Design the top shell of a precision balance. It covers the works and holds the operating panel. Datum: bench level under the pan's middle; y rearward, mm.

- Bench space 250 x 350. Flat deck at z = 77.
- Four moving posts, 11 thick, pass up at (±78.5, ±78.5). Nothing may touch them, and spills must not run in beside them. A loose 1 mm shield with 23 mm holes lies round them.
- Glass 209 wide, 2.5 thick with its adhesive, lies 18 to 109 down a 17.5° slope from y = -94.5. A display 139 x 61 x 4.5 hangs behind it, its middle 66 down the slope, and a touch key 11 x 15 x 1.5 at x = -75.5, 88 down. A trim 2.2 wide and 2.5 thick runs along the glass's lower edge.
- A bubble level 12 across stands horizontal at (87, -139), its underside at z = 51.
- Chassis pillars end at z = 38, at (±90, -112) and (±90, 12), with M4 screws from below.
- A hand on the pan can put 200 N on the deck, back to y = 91.
- Sockets at the back reach z = 36; a 22 mm lock head sits at x = 50, z = 27.
- Wiped with 70 % ethanol. 4,000 a year.

The posts decide the deck. A seal would carry part of the load, so each post gets an air gap of about 1.7 mm inside a collar 5 mm high, which a shallow spill cannot climb. The collar's foot, 22 mm across and 1 mm high, locates the shield's 23 mm hole.

The shell is injection moulded in PBT-GF30 with 2.5 mm walls, which suits the curved form, 4,000 a year and ethanol.

- **Panel:** its seat is sunk 2.5 mm, so the glass lies flush, with 0.3 mm at its sides. At its top the seat's wall is vertical, for the mould, and the gap opens from 0.3 mm at the seat to 0.3 + 2.5 x tan 17.5° = 1.1 mm at the surface. An opening behind takes the display and the key, and a ledge below takes the trim.
- **Level:** a 12.2 mm well has a horizontal floor, although the panel slopes.
- **Bosses:** four, 10.5 mm across, come down to z = 39. The 1 mm head of a brass insert fills the gap to the pillar, so the screws pull metal on metal. Under a push at a rear corner one boss takes 200 x 203 / 124 = 327 N, or 13 MPa on 26 mm² of that head. They are cored, to limit sink marks.
- **Notch:** its top is at z = 38.5 and its upper corners have an 11.5 mm radius, one of them centred within 0.1 mm of the lock. That gives the 22 mm head a gap of 38.5 - 27 - 11 = 0.5 mm at the top; with the top at z = 38 and 11 mm corners it would have none.

The part in CadQuery (millimetres):

```python
"""Housing."""

import math
import cadquery as cq

DRAFT = 1


def both(x, y):
    return [(-x, y), (x, y)]


HEIGHT, DECK = 94, 77
SHIELD_T = 1
POST_AT = 78.5
POSTS = both(POST_AT, -POST_AT) + both(POST_AT, POST_AT)
COLLAR_BORE, COLLAR_D, COLLAR_H, SHIELD_HOLE = 14.5, 18, 5, 23
WIDTH, FRONT, REAR, WALL = 219, -202, 115, 2.5
INSIDE_R = WALL / 2  # in the corners of the hollow
FRONT_R, PLAN_Z, END_LEAN = 468, 25, 2
REAR_R, REAR_FLAT = 45, 150
BACK_R, BACK_Y, BACK_LEAN = 380, 108, 16  # higher up the back is bowed, and leans in to the deck
ROWS = [(-210, 21.5, 100.5, 62), (-169, 33.5, 102.5, 70.5), (-128, 43.5, 104.5, 76), (-87, 47.5, 105, 77.5), (-46, 45.5, 104.5, 75),
        (-5, 38.5, 103.5, 71), (36, 29, 102.5, 67), (77, 20, 101.5, 63), (118, 11.5, 100.5, 59)]
SHOULDER_TOP, SIDE_BULGE, SHOULDER_HOLLOW = (90, 82), 0.02, 0.08
KNEE, KNEE_R, SLOPE, CORNER_R = -94.5, 30, 17.5, 2
PILLARS = both(90, -112) + both(90, 12)
PILLAR_TOP = 38
BOSS_D = 10.5
INSERT_HOLE, INSERT_L, INSERT_HEAD = 5.6, 8, (8, 1)  # headed heat-set insert M4
NOTCH_W, NOTCH_TOP, LOCK_ROOM = 122, 38.5, 11.5  # for the sockets at the back, and a lock's head 22 across with 0.5 round it
PANEL = cq.Plane(
    origin=(0, KNEE, DECK),
    xDir=(1, 0, 0),
    normal=(0, -math.sin(math.radians(SLOPE)), math.cos(math.radians(SLOPE))),
)
GLASS_W, GLASS_T, FILM_T, GLASS_GAP = 209, 2, 0.5, 0.3
GLASS_TOP, GLASS_FOOT = (-30.5, -18), (-97, -109)  # at the corners, in the middle
SEAT = GLASS_T + FILM_T
SCREEN_Y = -66
DISPLAY = (139, 61, 4.5)
KEY_AT = (-75.5, -88)  # on and standby
KEY = (11, 15, 1.5)
LEVEL_AT = (87, -47)
LEVEL_D = 12
LEVEL_Z = 51
WELL = PANEL.toWorldCoords((*LEVEL_AT, -SEAT / 2)).toTuple()[:2]


def peg(d, root, tip, draft=DRAFT):
    """A drafted boss or core pin between two heights, d across at its tip."""
    radii = (d / 2 + abs(tip - root) * math.tan(math.radians(draft)), d / 2)
    low, high = radii if tip > root else radii[::-1]
    return cq.Solid.makeCone(low, high, abs(tip - root), cq.Vector(0, 0, min(root, tip)))


def rod(d, z0, z1):
    return cq.Solid.makeCylinder(d / 2, z1 - z0, cq.Vector(0, 0, z0))


def placed(shape, points):
    """Copies of a shape at points (x, y)."""
    return cq.Workplane("XY").pushPoints(points).eachpoint(lambda loc: shape.moved(loc))


def filleted(outline, radius):
    """A face within a closed outline, with all its corners rounded."""
    face = cq.Face.makeFromWires(outline.val())
    return face.fillet2D(radius, face.Vertices())


def upright(face, level, height):
    """A face laid parallel to the panel, this far above it, and extruded vertically."""
    laid = face.moved(cq.Location(PANEL) * cq.Location(cq.Vector(0, 0, level)))
    return cq.Workplane(obj=cq.Solid.extrudeLinear(laid, cq.Vector(0, 0, height)))


def ridges(part):
    """The edges at which a solid has an outside corner; shallow creases don't count."""
    found = []
    faces = [(face, face.Edges()) for face in part.Faces()]
    for edge in part.Edges():
        middle = edge.positionAt(0.5)
        normals = [face.normalAt(middle).normalized() for face, edges in faces if any(edge.isSame(e) for e in edges)]
        turn = normals[0] - normals[-1]
        if turn.Length > 0.4 and not part.isInside(middle + turn * 0.1):
            found.append(edge)
    return found


def rounded(hollow):
    """A shell's hollow with its corners rounded."""
    return hollow.newObject(ridges(hollow.val())).fillet(INSIDE_R)


def below_rim():
    """All that lies under the housing's arched rim."""
    arch = [(y, z) for y, z, _, _ in ROWS]
    return (
        cq.Workplane("YZ")
        .spline(arch)
        .lineTo(200, arch[-1][1])
        .lineTo(200, -60)
        .lineTo(-300, -60)
        .lineTo(-300, arch[0][1])
        .close()
        .extrude(200, both=True)
    )


def plan(inset):
    """The bowed front and the rounded back, seen from above; the sides are left long."""
    side = REAR_FLAT / 2 + REAR_R - inset
    corner_y = FRONT + FRONT_R - math.sqrt((FRONT_R - inset) ** 2 - side ** 2)
    return (
        cq.Workplane("XY")
        .moveTo(-side, corner_y)
        .threePointArc((0, FRONT + inset), (side, corner_y))
        .lineTo(side, REAR - REAR_R)
        .tangentArcPoint((REAR_FLAT / 2, REAR - inset), relative=False)
        .lineTo(-REAR_FLAT / 2, REAR - inset)
        .tangentArcPoint((-side, REAR - REAR_R), relative=False)
        .close()
    )


def housing_section(y, rim, crease_x, crease_z, inset):
    low, crease, top = cq.Vector(WIDTH / 2, rim), cq.Vector(crease_x, crease_z), cq.Vector(*SHOULDER_TOP)
    side_in, shoulder_in = (cq.Vector(0, 0, 1).cross(v.normalized()) for v in (crease - low, top - crease))
    low = low + side_in * (inset + 0.3) - (crease - low).normalized() * (3 + inset)
    crease = crease + (side_in + shoulder_in) * (inset / (1 + side_in.dot(shoulder_in)))
    top = top + shoulder_in * inset
    bulge = -SIDE_BULGE * (crease - low).Length
    hollow = SHOULDER_HOLLOW * (top - crease).Length
    return (
        cq.Workplane("XZ", origin=(0, y, 0))
        .moveTo(low.x, low.y)
        .sagittaArc((crease.x, crease.y), bulge)
        .sagittaArc((top.x, top.y), hollow)
        .lineTo(-top.x, top.y)
        .sagittaArc((-crease.x, crease.y), hollow)
        .sagittaArc((-low.x, low.y), bulge)
        .close()
        .val()
    )


def glass_outline(grow=0, foot=GLASS_FOOT):
    half = GLASS_W / 2 + grow
    sketch = (
        cq.Workplane("XY")
        .moveTo(-half, foot[0] - grow)
        .threePointArc((0, foot[1] - grow), (half, foot[0] - grow))
        .lineTo(half, GLASS_TOP[0] + grow)
        .threePointArc((0, GLASS_TOP[1] + grow), (-half, GLASS_TOP[0] + grow))
        .close()
    )
    return filleted(sketch, 1)


def glass_foot():
    """The circle along the glass's lower edge: its centre's y and its radius."""
    rise = GLASS_FOOT[0] - GLASS_FOOT[1]
    radius = ((GLASS_W / 2) ** 2 + rise ** 2) / (2 * rise)
    return GLASS_FOOT[1] + radius, radius


def housing_body(inset):
    """The housing as a solid, this far under its skin, with the glass's seat and the level's well."""
    slope = math.radians(SLOPE)
    knee = cq.Vector(KNEE + inset * math.tan(slope / 2), DECK - inset)
    body = cq.Workplane(obj=cq.Solid.makeLoft([housing_section(*row, inset) for row in ROWS]))
    body = body.intersect(plan(inset - PLAN_Z * math.tan(math.radians(END_LEAN))).extrude(HEIGHT, taper=END_LEAN))
    radius, lean = BACK_R - inset, math.tan(math.radians(BACK_LEAN))
    back = (
        cq.Workplane(obj=cq.Solid.makeCone(radius + DECK * lean, radius + (DECK - HEIGHT) * lean, HEIGHT))
        .rotate((0, 0, 0), (0, 0, 1), -90)
        .translate((0, BACK_Y - BACK_R, 0))
    )
    body = body.intersect(back)
    if not inset:
        body = (
            body.edges()
            .filter(lambda e: e.Center().y < -180 and abs(e.Center().x) > 100 and e.BoundingBox().ylen < 10)
            .fillet(CORNER_R)
        )
    tangent = (KNEE_R - inset) * math.tan(slope / 2)
    profile = (
        cq.Workplane("YZ")
        .moveTo(knee.x - 130, knee.y - 130 * math.tan(slope))
        .lineTo(knee.x - tangent * math.cos(slope), knee.y - tangent * math.sin(slope))
        .tangentArcPoint((knee.x + tangent, knee.y), relative=False)
        .lineTo(130, knee.y)
        .lineTo(130, 0)
        .lineTo(knee.x - 130, 0)
        .close()
        .extrude(WIDTH, both=True)
    )
    body = body.intersect(profile)
    body = body.cut(upright(glass_outline(GLASS_GAP + 1.4 * inset, foot=(-125, -130)), -SEAT - inset, 20))
    return body.cut(placed(peg(LEVEL_D + 0.2 + 1.6 * inset, DECK, LEVEL_Z - inset), [WELL]))


def notch():
    return (
        cq.Workplane("XZ", origin=(0, REAR - 10, 0))
        .polyline([(NOTCH_W / 2 + 2, 0), (NOTCH_W / 2, NOTCH_TOP), (-NOTCH_W / 2, NOTCH_TOP), (-NOTCH_W / 2 - 2, 0)])
        .close()
        .extrude(-100)
        .edges("|Y and >Z")
        .fillet(LOCK_ROOM)
    )


end = PILLAR_TOP + INSERT_HEAD[1]
boss = (
    peg(BOSS_D, DECK, end, 0.6)
    .cut(peg(4.6, end, DECK, 0.6))
    .cut(rod(INSERT_HOLE, end, end + INSERT_L + 1.5))
)
bosses = placed(boss, PILLARS).intersect(housing_body(WALL / 2).union(below_rim()))

housing = housing_body(0).cut(rounded(housing_body(WALL))).cut(below_rim()).union(bosses)

# Collars keep spills out of the air gaps round the posts, and their feet locate the shield
housing = (
    housing.union(placed(peg(COLLAR_D, DECK - 1, DECK + COLLAR_H), POSTS))
    .union(placed(rod(SHIELD_HOLE - 1, DECK - 1, DECK + SHIELD_T), POSTS))
    .cut(placed(peg(COLLAR_BORE, DECK - 2 * WALL, DECK + COLLAR_H), POSTS))
)

# Ledge for the trim, window for display and key, notch for the sockets
centre, radius = glass_foot()
side = (WIDTH + 10) / 2
side_y = centre - math.sqrt((radius - 0.6) ** 2 - side ** 2)
ledge = (
    cq.Workplane("XY")
    .moveTo(-side, GLASS_FOOT[1] - 20)
    .lineTo(side, GLASS_FOOT[1] - 20)
    .lineTo(side, side_y)
    .threePointArc((0, centre - radius + 0.6), (-side, side_y))
    .close()
)
housing = housing.cut(upright(cq.Face.makeFromWires(ledge.val()), -SEAT, 10))

display_window = cq.Workplane("XY").moveTo(0, SCREEN_Y + 0.7).rect(DISPLAY[0] + 1.5, DISPLAY[1] + 2.5)
key_window = cq.Workplane("XY").moveTo(KEY_AT[0] + 2, KEY_AT[1] + 0.4).rect(KEY[0] + 5.5, KEY[1] + 2)
for window in (display_window, key_window):
    housing = housing.cut(upright(filleted(window, 1.5), -SEAT + 0.5, -(WALL + 1.5)))

housing = housing.cut(notch())

result = housing
```
